Lining for the thigh arm of a bare wooden splint, on the outer side of a left leg. Datum: the splint's corner at the knee, on its centre line.

- The arm is 355 mm long and 54 mm wide at the corner. Each edge tapers by 1 in 80 and is rounded 1.5 mm. The inside corner, at the rear of the knee, has a radius of 30 mm. The shin arm, bent by 60°, has its own lining beyond the corner's bisector.
- Straps 20 mm wide cross on the leg side at 55, 202 and 335 mm. The first dips 11° toward the front. Their slots are 27 mm long; at 55 and 202 mm they reach from near the front edge to at most 8 mm behind the centre line.
- The leg's middle lies 11 mm ahead of the centre line at 55 mm and 22 mm ahead at 202 mm. Its surface is 9 and 6 mm from the wood.
- At 335 mm a strap takes up the whole width.
- A grip patch, 40 × 24 mm, goes at 132 mm.
- No adhesive on webbing. Light side contact; two a year.

The gap to the thigh is 6 mm at the strap 202 mm up, so I take 6 mm self-adhesive EVA foam and cut it with a knife. The outline keeps 1.5 mm inside the splint's edge, off the rounding. At the knee it stops 0.5 mm short of the bisector.

The strap at 335 mm leaves no room for foam beside it, so the pad ends at 321 mm, where that slot begins. The other two are handled differently. The leg's middle lies toward the front, so near the rear edge the leg has curved away by more than 5 mm and takes the strap down past the foam. There I let a strip carry on past each strap, 7 to 12 mm wide.

The notches are 27 mm long with 3 mm corners and open to the front; the lower one is slanted by 11° with its strap. The strips keep the pad in one piece, which is easier to place straight than three. Between the notches it has its full width for the grip patch.

The part in CadQuery (millimetres):

```python
"""Outer thigh pad. The origin is the splint's corner, on its centre line and outer face: x forward, y away from the leg, z up.
The arm leans back by 24 degrees, and the pad lies from y = -9 to y = -15."""

from math import cos, radians, sin, tan
import cadquery as cq

THIGH_LEAN, SHIN_LEAN = 24, 36  # from upright; both knees are locked at their sum
WIDTH, TAPER, INSIDE_R, OUTSIDE_R = 54, 1 / 80, 30, 2  # the outer splint
PLY, EDGE_R = 9, 1.5
PAD, PAD_INSET, PAD_GAP = 6, EDGE_R, 1  # EVA foam, cut away wherever a strap passes
PAD_BRIDGE = 9  # a splint's pad runs on past a strap within so far of the edge that the leg curves away from
PATCH_R = 3
STRAP_WIDTH, STRAP_SLOT = 20, 27  # black loop-faced webbing
TOP_STRAP = 335  # how far along the arm the splint meets a strap
STRAPS = [(202, 0), (55, 11)]  # thigh and over knee: how far along the arm, and the tilt
SHIN_STUB = 60  # enough of the other arm to round the knee's corners


def half_width(along):
    return WIDTH / 2 - TAPER * abs(along)


def on_arm(along, x=0):
    """In the side view, so far from the knee (thigh +, shin -)."""
    lean = radians(THIGH_LEAN if along > 0 else -SHIN_LEAN)
    return x * cos(lean) - along * sin(lean), x * sin(lean) + along * cos(lean)


def knee_corner(way):
    """Where the two arms' front (1) or rear (-1) edges meet."""
    half, mean = radians(THIGH_LEAN + SHIN_LEAN) / 2, radians(SHIN_LEAN - THIGH_LEAN) / 2
    reach = way * (WIDTH / 2 - PAD_INSET) / (cos(half) - way * TAPER * sin(half))
    return reach * cos(mean), -reach * sin(mean)


def arm_end(along):
    return [on_arm(along, way * (half_width(along) - PAD_INSET)) for way in (1, -1)]


def edge_at(along, tilt, high):
    """Along a strap, from the splint's centre line to its edge: at the most (high > 0) or at the least, within so much of the strap's middle."""
    tilt = radians(tilt)
    return half_width(along) / cos(tilt) + high * (tan(tilt) + TAPER)


side_view = cq.Workplane("XZ", origin=(0, -PLY, 0))
front, rear = knee_corner(1), knee_corner(-1)

# The pad ends where the top strap passes
pad = (
    side_view
    .polyline([front, *arm_end(TOP_STRAP - STRAP_SLOT / 2), rear, *arm_end(-SHIN_STUB)[::-1]])
    .close()
    .extrude(PAD)
)
for (x, z), radius in ((front, OUTSIDE_R), (rear, INSIDE_R)):
    pad = pad.edges(cq.selectors.NearestToPointSelector((x, -PLY - PAD / 2, z))).fillet(radius)

# Notches for the straps, from the front edge inward
for along, tilt in STRAPS:
    floor = PAD_BRIDGE - edge_at(along, tilt, -STRAP_WIDTH / 2)
    notch = (
        side_view
        .transformed(offset=(*on_arm(along), 0), rotate=(0, 0, THIGH_LEAN - tilt))
        .center(floor + WIDTH, 0)
        .rect(2 * WIDTH, STRAP_SLOT)
        .extrude(PAD)
        .edges("|Y")
        .fillet(PATCH_R)
    )
    pad = pad.cut(notch)

# Half of the gap between the thigh's pad and the shin's
below_knee = (
    side_view
    .transformed(rotate=(0, 0, (THIGH_LEAN - SHIN_LEAN) / 2))
    .center(0, PAD_GAP / 2 - SHIN_STUB)
    .rect(4 * SHIN_STUB, 2 * SHIN_STUB)
    .extrude(PAD)
)

result = pad.cut(below_knee)
```
